Between the two reductions of a wire cutter's greased gearbox, this shaft takes torque from a large gear and passes it to an idler of 66 teeth, module 1, whose axis is 48 mm away. From the inner face of the first bearing, the idler's teeth lie at 2.5 to 17.5 mm, the large gear has a bore of 20 mm with a 6 mm keyway and occupies 18 to 33 mm, and the second bearing starts at 34 mm; both bearings are 6002, 15 mm bore and 9 mm wide, and face outward from there. A stalled motor gives at most 6.36 N m × 48/30 × 76/17 = 45.5 N m here, the shaft must turn 2.2 times as fast as the idler, and the gearbox is built 400 times a year.

The ratio and the 48 mm centre distance give 30 teeth of module 1. They carry 45.5 / 0.015 = 3.0 kN at a stall, so I cut them directly on a shaft of 16MnCr5, turned, hobbed, case-hardened and ground. A separate small gear would only add another joint under that load.

The teeth are 16 mm wide against the idler's 15, so its full width stays in mesh if either sits slightly to one side.

Diameters step down from the teeth to the end: 20.02 mm for the large gear, an 18 mm collar, then 15 mm for the bearing. The gear passes the bearing's seat without touching it and is pressed on until it meets the ends of the teeth. The 0.02 mm press fit and a 6 × 12 mm key share the torque.

Grinding grooves 0.5 mm deep let gear and bearings seat square. At the one beside the teeth the shaft is 19 mm thick and sees 45,500 / 1,350 = 34 MPa of shear from the torque. The tooth forces, 3.2 kN here and 1.3 kN on the large gear's 76 mm pitch circle, also bend it there, by at most 3.2 × 14.5 × 20 / 43 + 1.3 × 11.5 × 23 / 43 = 30 N m between the bearings' middles, or 30,000 / 675 = 44 MPa. Together they make √(44² + 3 × 34²) = 73 MPa, against a yield of about 600 MPa in the steel's core.

The part in CadQuery (millimetres):

```python
"""Countershaft, along z. The first bearing's inner face lies at z = -24. The large gear is pressed on against the shaft's teeth."""

import math
import cadquery as cq


def polar(radius, angle):
    return radius * math.cos(math.radians(angle)), radius * math.sin(math.radians(angle))


SIDES = (-1, 1)  # toward the first bearing, toward the second
PRESS = 0.02
JOURNAL_FIT = 0.005  # on a shaft, under a ball bearing (k5)
EDGE = 0.5  # chamfer on turned edges and at the mouth of a seat
ROOT_R, RELIEF_R = 1, 0.5  # in the corners of hardened pieces: at a hub, and where another piece seats
BEARING_BORE, BEARING_WIDTH = 15, 9  # ISO 15: 6002
KEY_DEPTH = 3.5  # DIN 6885: in the shaft
KEY_ROOT = 0.2
MODULE, PRESSURE_ANGLE, BACKLASH = 1, 20, 0.06
COUNTER_TEETH = 30
TRAIN_X = (-21.5, -6.5)
DRIVE_X = (-24, 10)
COUNTER_SHOULDER = 18
SPUR_X = (-3, 9)
SPUR_BORE = 20
SPUR_KEY = 6
SPUR_KEY_L = 12


def mid(ends):
    return (ends[0] + ends[1]) / 2


def size(ends):
    return abs(ends[1] - ends[0])


def turned(diameter, start, end):
    """A cylinder on the z axis."""
    return cq.Workplane("XY", origin=(0, 0, start)).circle(diameter / 2).extrude(end - start)


def relief(diameter, z, way):
    """A round groove for the grinding wheel, on that side of a shoulder."""
    return cq.Workplane(obj=cq.Solid.makeTorus(
        diameter / 2, RELIEF_R, cq.Vector(0, 0, z + way * RELIEF_R), cq.Vector(0, 0, 1)))


def spur_teeth(teeth, ends, module=MODULE):
    """Involute teeth about z, one of them on +x."""
    alpha, pitch = math.radians(PRESSURE_ANGLE), module * teeth / 2
    base, tip = pitch * math.cos(alpha), pitch + module
    root = tip - 2.25 * module
    middle = mid((base, tip))

    def half_tooth(radius):
        roll = math.acos(min(base / radius, 1))
        return math.degrees((math.pi / 2 - BACKLASH / module) / teeth
                            + math.tan(alpha) - alpha - math.tan(roll) + roll)

    def flank(radius, angle, hand):
        return polar(radius, angle + hand * half_tooth(radius))

    step = 360 / teeth
    outline = cq.Workplane("XY", origin=(0, 0, ends[0])).moveTo(*flank(root, 0, -1))
    for tooth in range(teeth):
        angle = tooth * step
        outline = (
            outline
            .lineTo(*flank(base, angle, -1))
            .threePointArc(flank(middle, angle, -1), flank(tip, angle, -1))
            .threePointArc(polar(tip, angle), flank(tip, angle, 1))
            .threePointArc(flank(middle, angle, 1), flank(base, angle, 1))
            .lineTo(*flank(root, angle, 1))
            .threePointArc(polar(root, angle + step / 2), flank(root, angle + step, -1))
        )
    return outline.close().extrude(size(ends))


COUNTER_FACE = (TRAIN_X[0] - 0.5, TRAIN_X[1] + 0.5)
SPUR_SEAT = (COUNTER_FACE[1], SPUR_X[1])
JOURNAL = BEARING_BORE + JOURNAL_FIT

# Turned body
shaft = (
    turned(COUNTER_SHOULDER, *DRIVE_X)
    .union(turned(JOURNAL, DRIVE_X[0] - BEARING_WIDTH, DRIVE_X[0]).faces("<Z").edges().chamfer(EDGE))
    .union(turned(JOURNAL, DRIVE_X[1], DRIVE_X[1] + BEARING_WIDTH).faces(">Z").edges().chamfer(EDGE))
    .union(turned(SPUR_BORE + PRESS, *SPUR_SEAT).faces(">Z").edges().chamfer(EDGE))
)
for way, shoulder in zip(SIDES, DRIVE_X):
    shaft = shaft.cut(relief(JOURNAL, shoulder, way))

# Teeth, with a fillet where they meet the shaft
shaft = shaft.union(spur_teeth(COUNTER_TEETH, COUNTER_FACE))
shaft = shaft.edges(cq.selectors.BoxSelector(
    (-10, -10, COUNTER_FACE[0] - 0.1), (10, 10, COUNTER_FACE[0] + 0.1), boundingbox=True)).fillet(ROOT_R)
shaft = shaft.cut(relief(SPUR_BORE + PRESS, SPUR_SEAT[0], 1))

# Key seat
key_seat = (
    cq.Workplane(cq.Plane(origin=(SPUR_BORE / 2 + PRESS, 0, mid(SPUR_SEAT)), xDir=(0, 0, 1), normal=(1, 0, 0)))
    .slot2D(SPUR_KEY_L, SPUR_KEY)
    .extrude(-(KEY_DEPTH + PRESS))
    .faces("<X").edges().fillet(KEY_ROOT)
)

result = shaft.cut(key_seat)
```
